This is the gripping pad for the flat arm on the pivot side of a snake robot's joint. The robot squeezes a smooth 100 mm pipe and rolls along it, pressing the pad with up to 51 N and dragging it sideways with about 30 N. Put x along the spine from the joint axis and measure height from the spine. The arm's outer face is at 25.4 mm; it runs from y = −6.6 to 10.5 mm and slopes away beyond x = 22.7. A pivot screw head, 6.9 mm across, sits at x = 0 and must stay reachable. One cable tie, 2.5 × 0.9 mm, goes round the arm at x = 18.4. Contact with the pipe is to be 31.5 mm from the spine. Sixteen go into each robot, 64 a year.

The pad needs friction and some give, so it is pressed from silicone and bonded to the arm. It is 6.1 mm thick at the crown, which follows a 31.5 mm radius about the spine, so the contact doesn't jump as the robot rolls.

The outline starts at x = 3.8 mm, just past the screw head, so the pivot can be undone with the pad in place. From there it widens to 21.5 mm, overhanging the arm by about 2 mm on each side, to put more rubber on the pipe.

Drag tends to peel one edge of a bonded pad. The tie holds it down, through a 2.6 × 1 mm tunnel 27 mm from the spine. That leaves 3.5 mm of silicone above the tie at the crown, so the hard nylon stays off the pipe. Notches in both flanks lead the tie from the arm's edges up to the tunnel.

CAD program (CadQuery, mm):

```python
"""Pivot pad, drawn as it sits on the arm: x runs along the spine from the joint axis, z is the height from the spine. A tie passes through it and straps it down."""

import cadquery as cq

HALF = 25.4
ARM_EDGE = 6.6
PAD_R, PAD_EDGE = 31.5, 1.8
PIVOT_PAD = [(3.8, 7, 2.5), (12, 11.5, 7), (26, 12.5, 3), (26, -9, 3), (12, -9, 7), (3.8, -6, 2.5)]
TIE_W = 2.5
TIE_T = 0.9
PIVOT_TIE = 18.4
PIVOT_TIE_Z = 27
TIE_PLAY = 0.1


def outline(corners):
    """A flat outline through counterclockwise corners (u, v, radius)."""
    points = [(u, v) for u, v, _ in corners]
    sketch = cq.Sketch().polygon(points + points[:1])
    for u, v, radius in corners:
        sketch = sketch.reset().vertices(cq.selectors.NearestToPointSelector((u, v, 0))).fillet(radius)
    return sketch.reset()


def cushion(corners, foot):
    """A pad's body on the +Z side of the spine, crowned to the robot's diameter, with a soft edge."""
    crown = cq.Workplane("YZ", origin=(-30, 0, 0)).circle(PAD_R).extrude(70)
    return (
        cq.Workplane("XY", origin=(0, 0, foot))
        .placeSketch(outline(corners))
        .extrude(PAD_R - foot + 1, taper=5)
        .intersect(crown)
        .faces(">Z")
        .edges()
        .fillet(PAD_EDGE)
    )


def tie_tunnel(x, z):
    """A tie's way through a pad, along Y."""
    return cq.Workplane("XY", origin=(x, 0, z)).rect(TIE_W + TIE_PLAY, 2 * HALF).extrude(TIE_T + TIE_PLAY)


def tie_notches(x, z):
    """In both sides of a pad, from its foot up to the tunnel."""
    middle = (HALF + ARM_EDGE) / 2
    return (
        cq.Workplane("XY", origin=(x, 0, HALF))
        .pushPoints([(0, middle), (0, -middle)])
        .rect(TIE_W + TIE_PLAY, HALF - ARM_EDGE)
        .extrude(z - HALF)
    )


result = (
    cushion(PIVOT_PAD[::-1], HALF)
    .cut(tie_tunnel(PIVOT_TIE, PIVOT_TIE_Z))
    .cut(tie_notches(PIVOT_TIE, PIVOT_TIE_Z))
)
```
